A vacuum lifter holds panels under a shallow steel pan. A bolted frame above lifts the pan, whose 4 mm top is too thin to take the bolts. This piece goes between them.

Datum: the centre of the pan's top, which measures 580 x 900.
- Frame: two feet, each 100 wide and 10 thick, held by four M12 bolts at ±35 across and ±272 along. The bolts reach 12.5 below the feet.
- The pan must stay airtight, so nothing may pierce it.
- A blower's seat plate, 160 x 260, is fixed on top near the middle.
- Load: a 250 kg panel spread along the pan, and the blower's 50 kg on its seat. If the panel catches, the pull on it rises to 3.64 kN: the hoist's clutch slips at 4.9 kN on the hook, and the lifter's own weight takes 1.26 of that.
- Indoors; 120 a year.

The bolts need thread without a hole in the pan. A steel bar 15 thick takes their full 12.5 and leaves 2.5 below. Nuts would have to sit inside the vacuum.

The bar runs the pan's whole 900, so it stiffens the top and gathers the load from end to end. Its 100 width matches the feet. With 3.64 kN spread over 900 mm and supports 544 apart, the moment at mid-length is about 86 Nm. The blower adds at most 490 N x 544 / 4 = 67 Nm. The section modulus is 3,750 mm³, so the bar sees at most 41 MPa.

S235 flat bar comes in this section and welds well to the pan. It only needs sawing, drilling and tapping. Four plain 10 mm holes sit near the ends, at ±36 and ±434. It is powder-coated with the finished weldment.

CAD program (CadQuery, mm):

```python
"""Strip."""

import cadquery as cq


def corners(x, y, centre=(0, 0)):
    return [(centre[0] + i * x, centre[1] + j * y) for i in (-1, 1) for j in (-1, 1)]


PAN_L = 900
STRIP_W, STRIP_T, STRIP_HOLE, STRIP_HOLES = 100, 15, 10, corners(36, 434)
FOOT_BOLT = (35, 272)
FOOT_BOLTS = corners(*FOOT_BOLT)

strip = (
    cq.Workplane("XY")
    .rect(STRIP_W, PAN_L)
    .extrude(STRIP_T)
    .pushPoints(STRIP_HOLES)
    .circle(STRIP_HOLE / 2)
    .cutThruAll()
    .pushPoints(FOOT_BOLTS)
    .circle(12 / 2)
    .cutThruAll()
)

result = strip
```
